A parallel gripper takes 3.5-inch disk drives (101.6 mm wide, 26.1 mm high, up to 1 kg) by their sides, and this part is its right-hand finger. Measure from the gripper's centre line, its underside and the jaw's front face, with the jaws shut. The jaw has two M4 threads, 20.5 and 30.5 mm out and 15 mm up. A rubber pad 122 x 25 x 1.5 mm is glued to the finger, centred 89 mm ahead and 15.5 mm up, with its gripping face 50 mm out. A buffer with an M4 stud, 39.5 mm out and 15.5 mm up, pushes the drive home. The jaw opens by 5 mm and squeezes with 60 N. A drive must not drop if the pads slip, and one that lies slightly low must still be picked up. Static must drain away: the pad and the buffer are of dissipative rubber, and an earth lead from the gripper's slide meets the finger's rear face 30 mm out and 35 mm up. Twenty a year.

The finger is an L milled from 6061-T6: a 10 mm heel on the jaw and a wall 8 mm thick and 42 mm high, reaching 158 mm ahead. With 60 N at the pad's centre, the wall sees about 11 MPa at the heel and bends less than 0.1 mm there, so the pad stays flat on the drive.

A lip along the lower edge reaches 3 mm inward and catches a slipping drive. With the jaw open it stands 53.5 mm out, 2.7 mm clear of the drive's side. Its top slopes at 30 degrees, so that closing the jaw lifts a drive that lies low. The tip is chamfered on the inside to lead the finger past the drive.

The buffer's thread goes through the heel. Nickel plating keeps the surface conductive. But the jaw slides in an anodised body, which can't be trusted to carry the charge off. So a second M4 thread through the heel, 30 mm out and 35 mm up, takes the screw of the earth lead, which would otherwise have nothing to hold it. It lies above the jaw, so the screw goes in from behind.

The part in CadQuery (millimetres):

```python
"""Right finger. The lip reaches under the drive, so that it can't drop; its ramp scoops up one that lies low.

x = 0 is the gripper's centre line and z = 0 its underside. The jaw's front face is at y = -32, and ahead is -y.
"""

import math
import cadquery as cq

CLEARANCE = {3: 3.4, 4: 4.5, 5: 5.5, 6: 6.6, 8: 9}
INSIDE_R = 6.5
GRIPPER_H = 30
JAW_FACE = -32
JAW_HOLES = [(20.5, GRIPPER_H / 2), (30.5, GRIPPER_H / 2)]
PADS_SHUT = 100
PAD_T = 1.5
PAD_AT = (-121, 15.5)
LEAD_IN = 30
SLOPE = math.tan(math.radians(LEAD_IN))
FINGER_IN, FINGER_T, FINGER_UNDER, FINGER_H, FINGER_ROOT, FINGER_HEEL, FINGER_TIP = PADS_SHUT / 2 + PAD_T, 8, -2, 40, 16, 10, -190
LIP_W, LIP_TOP, LIP_LAND, RAMP_R, RAMP_END = 3, 1, 0.5, 5, -54
RAMP_FOOT = (FINGER_IN - RAMP_R - 0.3, LIP_TOP - (RAMP_R + 0.3 - LIP_LAND) * SLOPE)
BUFFER_AT = (39.5, PAD_AT[1])
FINGER_EARTH = (30, 35)  # the earth lead's screw, above the jaw


def finger_outline(inner, lead_in):
    heel, outer = JAW_FACE - FINGER_HEEL, FINGER_IN + FINGER_T
    return (
        cq.Workplane("XY", origin=(0, 0, FINGER_UNDER))
        .moveTo(FINGER_ROOT, JAW_FACE)
        .lineTo(outer, JAW_FACE)
        .lineTo(outer, FINGER_TIP)
        .lineTo(inner + lead_in, FINGER_TIP)
        .lineTo(inner, FINGER_TIP + lead_in)
        .lineTo(inner, heel - INSIDE_R)
        .tangentArcPoint((inner - INSIDE_R, heel), relative=False)
        .lineTo(FINGER_ROOT, heel)
        .close()
    )


x, z = RAMP_FOOT
finger = finger_outline(FINGER_IN, 4).extrude(FINGER_H - FINGER_UNDER)
lip = finger_outline(FINGER_IN - LIP_W, 4 + LIP_W).extrude(LIP_TOP - FINGER_UNDER)
ramp = (
    cq.Workplane("XZ", origin=(0, RAMP_END, 0))
    .polyline([(x, z), (x + RAMP_R, z + RAMP_R * SLOPE), (x, z + RAMP_R * SLOPE)])
    .close()
    .extrude(RAMP_END - FINGER_TIP)
)
ramp_end = cq.Workplane(obj=cq.Solid.makeCone(0, RAMP_R, RAMP_R * SLOPE, pnt=cq.Vector(x, RAMP_END, z)))

result = (
    finger.union(lip)
    .cut(ramp)
    .cut(ramp_end)
    .copyWorkplane(cq.Workplane("XZ", origin=(0, JAW_FACE, 0)))
    .pushPoints(JAW_HOLES)
    .circle(CLEARANCE[4] / 2)
    .cutBlind(FINGER_HEEL)
    .pushPoints([BUFFER_AT, FINGER_EARTH])
    .circle(4 / 2)
    .cutBlind(FINGER_HEEL)
)
```
